This is the visible plate in the door's edge that a deadbolt slides through. It drops into a standard mortise of 57.2 x 25.4 mm, corners R 6.4, and lies flush with the wood.

Take the centre of the front as datum.
- Bolt: a 19.4 mm round with two flats 14 apart, upright, corners R 1. It slides through at every use and bears on the plate when someone pushes the door.
- Two No. 8 countersunk wood screws, heads 8.4 mm, at 20.65 above and below. The heads must not stand proud.
- Behind lies a back plate that must be joined to this one for good. Its screw holes are 6.8 mm, and its rear there is 2 mm behind your plate's back.

The fitter grips the two plates and twists them by hand to set the latch. The bolt's 670 N end push does not pass through this plate. We need 200,000 a year, with a finish that lasts on an outside door.

Flush screw heads and a permanent joint to the back plate can come from the same feature. The plate is 1 mm DC01 steel, soft enough to draw, and each screw hole starts as a pressed 90 degree dimple with an 8.4 mm mouth. The dimple is drawn on into a neck of 6.7 mm outside, which passes through the back plate's 6.8 mm hole and is curled over behind it to 7.8 mm. The two plates are then eyeleted together round the screws, with no added fastener. The hole left for the screw is 4.5 mm.

The outline fills the mortise: 57.2 x 25.4 mm, R 6.4. The bolt's opening follows its section with 0.15 mm of clearance all round, so the flats guide the bolt and keep it from turning.

Blanking, drawing and piercing suit the volume. Tumbling takes off the burrs, and nickel gives the satin finish and guards against rust. 10 µm would do in a dry room, but an outside door takes 25 µm, laid semi-bright first and satin on top. The necks then measure 6.75 mm and still pass the 6.8 mm holes, and the bolt keeps 0.125 mm all round.

CAD program (CadQuery, mm):

```python
"""Faceplate."""

from math import radians, tan
import cadquery as cq

PLAY = 0.2  # between stamped or cast faces that run on each other
FACE_W, FACE_H, FACE_R, FACE_T = 25.4, 57.2, 6.4, 1  # for the 1 x 2 1/4 inch mortise of ANSI A156.115
FIXINGS, SINK_D, FIXING_D = [(0, side * 41.3 / 2) for side in (-1, 1)], 8.4, 4.5  # for No. 8 wood screws
TRAY_ENDS = 2
EYELET_D = 7.8
EYELET_H = 0.5
SLEEVE_R = 11.3
SLEEVE_T = 0.8
TUBE_R = SLEEVE_R - SLEEVE_T - PLAY / 2
TUBE_T = 0.6
TUBE_BORE = 2 * (TUBE_R - TUBE_T)
BOLT_D = TUBE_BORE - PLAY
BOLT_W = 14
BOLT_PLAY = 0.15


def revolved(section):
    """A half section turned about z."""
    return cq.Workplane("XZ").polyline(section).close().revolve(360, (0, 0, 0), (0, 1, 0))


def dimpled(sheet, t, places, mouth, hole, depth):
    """A sheet with 90 degree countersinks pressed into it, each drawn on into a neck, their floors not yet pierced."""
    floor, lean = hole / 2 + 0.1, t * tan(radians(22.5))
    knee = floor - mouth / 2
    bottom = -depth
    outside = revolved([(0, -t), (0, bottom), (floor + t, bottom), (floor + t, knee - lean), (mouth / 2 + lean, -t)])
    inside = revolved([(0, 0), (0, bottom + t), (floor, bottom + t), (floor, knee), (mouth / 2, 0)])
    for x, y in places:
        sheet = sheet.union(outside.translate((x, y, 0))).cut(inside.translate((x, y, 0)))
    return sheet


def bolt(length, play=0):
    """A round bolt with two flats, down from z = 0."""
    return (
        cq.Workplane("XY")
        .circle(BOLT_D / 2 + play)
        .extrude(-length)
        .intersect(cq.Workplane("XY").box(BOLT_W + 2 * play, 2 * BOLT_D, 4 * length))
        .edges("|Z")
        .fillet(1 + play)
    )


back = FACE_T + TRAY_ENDS

plate = (
    cq.Workplane("XY")
    .rect(FACE_W, FACE_H)
    .extrude(-FACE_T)
    .edges("|Z")
    .fillet(FACE_R)
    .cut(bolt(FACE_T, BOLT_PLAY))
)
plate = dimpled(plate, FACE_T, FIXINGS, SINK_D, FIXING_D, back + EYELET_H)

eyelets = (
    cq.Workplane("XY", origin=(0, 0, -back - EYELET_H))
    .pushPoints(FIXINGS)
    .circle(EYELET_D / 2)
    .extrude(EYELET_H)
)

result = plate.union(eyelets).pushPoints(FIXINGS).hole(FIXING_D)
```
